We need 8,000 hubs a year to join a mower's driven wheel to its gearbox axle. Take the outer face of the axle's bearing as datum, outward positive. The axle is 12 mm thick and ends at 30 mm; its 4 mm wide key reaches from 5 to 27 mm and stands 1.5 mm proud. An M5 screw with a rubber-faced 18 mm washer in the axle's end draws the hub against the bearing. An 18 mm lip seal runs on the hub from 3 to 7 mm. Fixed screw heads on a 35 mm circle reach out to 12 mm.

The wheel's face lies at 31 mm. It centres on 36 mm and is held by four M4 screws on a 27 mm circle, which reach 9 mm into the hub. Peak torque is 9 Nm, among wet grass and dirt.

The lip seal decides the material: it needs a smooth running face that does not rust, so the hub is turned from stainless 303, with the neck and the wheel's seat round one axis.

The neck is 18 mm across and 13 mm long. It passes through the seal and holds the wide body 1 mm clear of the fixed screw heads. The body is 36 mm across and 18 mm long. It ends at 31 mm, 1 mm beyond the axle, so the washer clamps the hub and not the axle.

A keyway 4.04 mm wide is broached right through. It passes inside the lip seal to the bearing, so the washer's rubber face must close its outer end against water; the washer reaches 0.9 mm beyond the keyway's corners. At 9 Nm the key pushes with 1.5 kN on 18 x 1.5 mm of straight flank, or 56 MPa. The keyway leaves only about 1 mm of wall in the neck; the key bears mostly in the thick body. Four M4 threads, 11 mm deep, take the wheel's screws, with their tap holes running on through the body.

CAD program (CadQuery, mm):

```python
"""Wheel hub. z runs outward; the bearing's outer face, the brief's datum, lies at z = 18."""

import cadquery as cq

AXLE_D = 12
HUB_D, HUB_NECK_D, HUB_PCD, HUB_TAP, HUB_Z = 36, 18, 27, 11, (18, 31, 49)
KEYWAY_W = 4.04
KEY_TOP = 7.8

neck, body, end = HUB_Z

hub = (
    cq.Workplane("XZ")
    .polyline([
        (AXLE_D / 2, neck),
        (HUB_NECK_D / 2 - 0.5, neck),
        (HUB_NECK_D / 2, neck + 0.5),
        (HUB_NECK_D / 2, body),
        (HUB_D / 2 - 0.5, body),
        (HUB_D / 2, body + 0.5),
        (HUB_D / 2, end - 0.5),
        (HUB_D / 2 - 0.5, end),
        (AXLE_D / 2, end),
    ])
    .close()
    .revolve(360, (0, 0, 0), (0, 1, 0))
)

keyway = (
    cq.Workplane("XY", origin=(KEY_TOP - 2, 0, neck))
    .rect(4, KEYWAY_W)
    .extrude(end - neck)
)
hub = hub.cut(keyway)

hub = (
    hub.faces(">Z")
    .workplane(origin=(0, 0, end))
    .polarArray(HUB_PCD / 2, 45, 360, 4)
    .cboreHole(3.3, 4, HUB_TAP, end - body)
)

result = hub
```
